Fifty of these links, 250,000 a year, form the hand-bent part of a 100 A busbar trunking length in 35 °C air, at 15 mm pitch, each 92 x 27.5 mm outside with 3 mm corners. Neighbours hinge on two upright 6.5 mm pins, 6.25 mm long, whose 8 mm conical heads are 1.3 mm high and sit flush in top and bottom; each hinge stops at 10 to 11 degrees either way, admits no 1 mm wire, and bears a 250 N pull or 8.2 N m against its stop. On the hinge axis it guides four 9.5 mm live cables, 7.5 and 22.5 mm above and below mid-height, and two 5.7 mm earth cables at 34.5 mm, against 39 N a live cable in a short circuit; every sixth link also seats a rubber grommet, 3 x 20.8 x 79.7 mm, round all six.

Steel links would need a sound earth across every hinge, so I choose flame-retardant nylon, PA6-GF30 V0. It is injection moulded along the run, with slides for eyes and pin seats. A 12.5 mm rib leaves a 2.5 mm groove. With the pins 4 mm inside the mouth, neighbouring ribs meet at about 10.7 degrees.

The 23 mm deep neck runs inside the next rib, with 0.8 mm a side at the throat. The mouth flares 0.5 mm, or the swung neck, 12.4 mm off the axis, would strike the wall at 12.25 mm. Each eye has 2.95 mm of wall ahead of its hole, 3 mm thick: 125 / (2 x 2.95 x 3) = 7 MPa under the pull. The stop asks more: 8.2 N m on the 12.8 mm from the pins to the edge where the ribs meet is 640 N, or 320 N an eye, and 320 / (2 x 2.95 x 3) = 18 MPa, which this nylon bears even when moist. A tongue round each pin seat reaches 2.3 mm into the groove; without it the 8 mm head would leave no wall at the rib's edge. The comb's holes, 2 mm over the cables and rounded, guide without gripping.

The part in CadQuery (millimetres):

```python
"""Link."""

import math

import cadquery as cq

HEIGHT, DEPTH, CORNER = 92, 27.5, 3  # mates with the range's straight lengths; IEC 61439-6 leaves the section to the maker
DRAFT, PLAY, ROUND = 0.5, 0.25, 0.4
SIDES = (1, -1)

WAY_PITCH = 15
WAYS = [WAY_PITCH * k for k in (1.5, 0.5, -0.5, -1.5)]
CABLE_D = 9.5  # over its shrunk-on polyolefin sheath
EARTH_D, EARTH_Z = 5.7, 34.5  # 2 x 10 mm2 of fine tinned strands in XLPE
COMB_T, COMB_PLAY, COMB_R = 1.5, 2, 0.5  # a comb in each link keeps the cables on the neutral plane; its ways have round edges
PITCH, GROOVE, WALL = 15, 2.5, 1.5
RIB = PITCH - GROOVE
NECK, NECK_WALL, NECK_DEPTH = 10, 1.2, 23  # stays under the next rib, too close for a 1 mm wire
FLARE, FLARE_L = 0.5, 3  # the mouth opens out to let the neck swing
PIVOT, EYE_D, EAR_R = 4, 6.7, 6.3  # hinge inside the mouth
PIN_D = 6.5
PIN_HEAD = 8
PIN_CONE = 1.3
PIN_WALL, EYE_WALL = 3, 3  # top and bottom of rib and neck
PIN_L = PIN_WALL + PLAY + EYE_WALL
CUFF_END = 22


def section(inset=0, depth=None):
    """The trunking's outline, made smaller by inset."""
    return (
        cq.Sketch()
        .rect(depth or DEPTH - 2 * inset, HEIGHT - 2 * inset)
        .vertices()
        .fillet(max(CORNER - inset, 0.6))
    )


def hollow(outline, depth):
    """A drafted room with a rounded floor."""
    return (
        cq.Workplane("YZ")
        .placeSketch(outline)
        .extrude(depth, taper=DRAFT)
        .faces(">X")
        .edges()
        .fillet(ROUND)
    )


def pin_seat(depth):
    return (
        cq.Workplane("XZ")
        .polyline([
            (0, 0),
            (PIN_HEAD / 2, 0),
            (PIN_D / 2, -PIN_CONE),
            (PIN_D / 2, -depth),
            (0, -depth),
        ])
        .close()
        .revolve(360, (0, 0, 0), (0, 1, 0))
    )


def neck():
    """The half of a hinge that has the eyes, on a shoulder at x = 0."""
    eye = (GROOVE + PIVOT, 0)
    length = eye[0] + EAR_R
    room = (
        hollow(section(PIN_L, NECK_DEPTH - 2 * NECK_WALL), length + 1)
        .rotate((0, 0, 0), (0, 0, 1), 180)
        .translate((length + 1, 0, 0))
    )
    ears = (
        cq.Workplane("XY")
        .center(*eye)
        .ellipse(EAR_R, NECK_DEPTH / 2 - NECK_WALL)
        .extrude(HEIGHT, both=True)
    )
    eyes = cq.Workplane("XY").center(*eye).circle(EYE_D / 2).extrude(HEIGHT, both=True)
    plan = (
        cq.Workplane("XY")
        .rect(2 * NECK, DEPTH)
        .extrude(HEIGHT, both=True)
        .union(ears)
        .cut(eyes)
    )
    return (
        cq.Workplane("YZ")
        .placeSketch(section(PIN_WALL + PLAY, NECK_DEPTH))
        .extrude(length + 1, taper=DRAFT)
        .cut(room)
        .intersect(plan)
    )


def with_mouth(body, depth):
    """The half of a hinge that takes the pins, sunk into the body's face at x = 0."""
    throat = section(PIN_WALL + 0.03, DEPTH - 2 * WALL)
    flare = (
        cq.Workplane("YZ")
        .placeSketch(
            section(PIN_WALL, DEPTH - 2 * (WALL - FLARE)),
            throat.moved(cq.Location((0, 0, FLARE_L))),
        )
        .loft()
    )
    body = body.cut(flare).cut(hollow(throat, depth - FLARE_L).translate((FLARE_L, 0, 0)))

    half_chord = math.sqrt(EAR_R**2 - PIVOT**2)
    for z in (HEIGHT / 2 - PIN_WALL, -HEIGHT / 2):
        ear = (
            cq.Workplane("XY", origin=(0, 0, z))
            .moveTo(0, half_chord)
            .threePointArc((PIVOT - EAR_R, 0), (0, -half_chord))
            .close()
            .extrude(PIN_WALL)
        )
        body = body.union(ear)

    seat = pin_seat(PIN_L).translate((PIVOT, 0, HEIGHT / 2))
    return body.cut(seat).cut(seat.mirror("XY"))


def with_comb(body):
    """Six ways through the body's cross wall, rounded on both sides"""
    ways = (
        cq.Workplane("YZ")
        .pushPoints([(0, z) for z in WAYS])
        .circle((CABLE_D + COMB_PLAY) / 2)
        .pushPoints([(0, side * EARTH_Z) for side in SIDES])
        .circle((EARTH_D + COMB_PLAY) / 2)
        .extrude(CUFF_END)
    )
    return (
        body.cut(ways)
        .edges("%CIRCLE")
        .filter(lambda e: e.radius() > EARTH_D / 2 and abs(e.Center().x - RIB) < COMB_T + 0.1)
        .fillet(COMB_R)
    )


link = (
    cq.Workplane("YZ")
    .placeSketch(section())
    .extrude(RIB, taper=DRAFT)
    .faces(">X")
    .edges()
    .fillet(ROUND)
    .union(neck().translate((RIB, 0, 0)))
)

result = with_comb(with_mouth(link, RIB - COMB_T))
```
